A heated wax valve is screwed down inside a painted steel nose that users touch. Something must sit between the two and hold back the heat.

- Datum: nozzle's axis; y rearward, mm.
- The valve's underside is 40 wide and runs from y = -8 to 46.
- The nose's floor is flat and at least 47 wide; its front wall stands at y = -13.5.
- Passing through: the nozzle's hexagon, 13 across flats, at the origin; a turning shank of 8 mm at (0, 24); M4 screws at (±15, 24), which clamp valve and nose together.
- At most 5 of height is free between floor and valve. The height must not creep, as the flow screw's stops depend on it.
- The valve runs about 10 K above the wax, which is at 65 °C. The nose should stay below 55 °C.
- 300 are needed a year.

Two demands pull apart here: the layer must insulate, yet stay hard under two tightened screws. Sponge would creep and shift the flow screw's stops. Phenolic laminate is stiff, stands the heat and is cut from sheet without tools.

It is 4 thick. Over about 1,900 mm² at 0.25 W/mK it passes 0.25 x 0.0019 / 0.004 = 0.12 W/K, or some 3 W at 25 K. At 2 thick that would double. The M4 screws still carry heat past it in metal, so the nose's temperature is to be tested.

The outline follows the valve's sides and rear, but runs on to y = -12 in front. The nozzle's hole is 17, to clear a hexagon of 15 over its corners by 1. Ending at the valve's front, y = -8, it would break out of the edge; now a web of 3.5 closes it.

The shank has a hole of 8.4 and turns freely; the screws have 4.5.

The part in CadQuery (millimetres):

```python
"""Valve spacer."""

import cadquery as cq

M4_HOLE = 4.5
JET_HOLE = 17
SPACER_T = 4
VALVE_W = 40
VALVE_REAR = 46
THROTTLE_Y = 24
VALVE_SCREWS = [(-15, THROTTLE_Y), (15, THROTTLE_Y)]
SHANK_D = 8

spacer = (
    cq.Workplane("XY")
    .center(0, (VALVE_REAR - 12) / 2)
    .rect(VALVE_W, VALVE_REAR + 12)
    .extrude(-SPACER_T)
    .edges("|Z")
    .fillet(3)
)

holes = (
    cq.Workplane("XY")
    .circle(JET_HOLE / 2)
    .moveTo(0, THROTTLE_Y)
    .circle(SHANK_D / 2 + 0.2)
    .pushPoints(VALVE_SCREWS)
    .circle(M4_HOLE / 2)
    .extrude(-SPACER_T)
)

result = spacer.cut(holes)
```
